Steel pins, 10 mm in diameter, drive contact tubes by sliding in slots of cast-resin arms. Each slot has two long sides, and this part gives one of them a wearing face.

- The slot is 42 mm long and 10.3 mm between its finished faces. The arm is 12 mm thick there.
- Behind each face 10.8 mm of resin are available, and beyond the ends of the slot at least 9 mm.
- The pin presses with up to 400 N if a tube jams, and slides about 28 mm along the face.
- Nothing may stand proud of the face or of the arm's sides, and the part must never work loose towards the pin.
- No lubrication; indoor air.
- Twelve per switch, 7,200 a year.

At 7,200 a year the part should be little more than a cut length of strip. Drawn phosphor bronze, 12 x 2 mm, already has the arm's thickness and a smooth face, and it runs dry against steel.

What remains is to hold it in the resin. Both ends are sawn at 45°, so the face is 42 long and the back 46. The arm is cast round the strip, and the resin over the slanted ends keeps it from coming out towards the pin. No screw or glue is needed. Sideways the slanted ends don't hold it: there the resin's bond and its shrinkage onto the strip must keep it flush with the arm's sides, so the strip is degreased and kept free of release agent before casting.

The back reaches 2 mm beyond the slot at each end, which leaves 7 of the 9 mm of resin. The 2 mm thickness leaves nearly 9 mm behind it. The strip also spreads the pin's narrow line of contact before the load reaches the resin.

The part in build123d (millimetres):

```python
"""Slot liner."""

import math
from build123d import *

def pair(apart):
    return -apart / 2, apart / 2


TINE_T = 12
FORK_SLOT = (202, 244)
LINER_T = 2
LINER_MITRE = 45
PLANES = {"x": (Plane.YZ, 1), "y": (Plane.XZ, -1), "z": (Plane.XY, 1)}


def outline(*corners, r=0):
    corners = [Vector(corner) for corner in corners]
    if sum(a.cross(b).Z for a, b in zip(corners, corners[1:] + corners[:1])) < 0:
        corners.reverse()
    with BuildSketch() as sketch:
        Polygon(*corners, align=None)
        if r:
            fillet(sketch.vertices(), r)
    return sketch.sketch


def pad(sketch, axis, start, end, mode=Mode.ADD):
    """Extrudes a sketch between two places on an axis."""
    plane, sign = PLANES[axis]
    extrude(plane.offset(sign * min(start, end)) * sketch, amount=abs(end - start), dir=plane.z_dir * sign, mode=mode)


def extent(span):
    return span[1] - span[0]


half, keyed = extent(FORK_SLOT) / 2, LINER_T * math.tan(math.radians(LINER_MITRE))
with BuildPart() as piece:
    pad(outline((-half, 0), (half, 0), (half + keyed, LINER_T), (-half - keyed, LINER_T)), "y", *pair(TINE_T))

result = piece.part
```
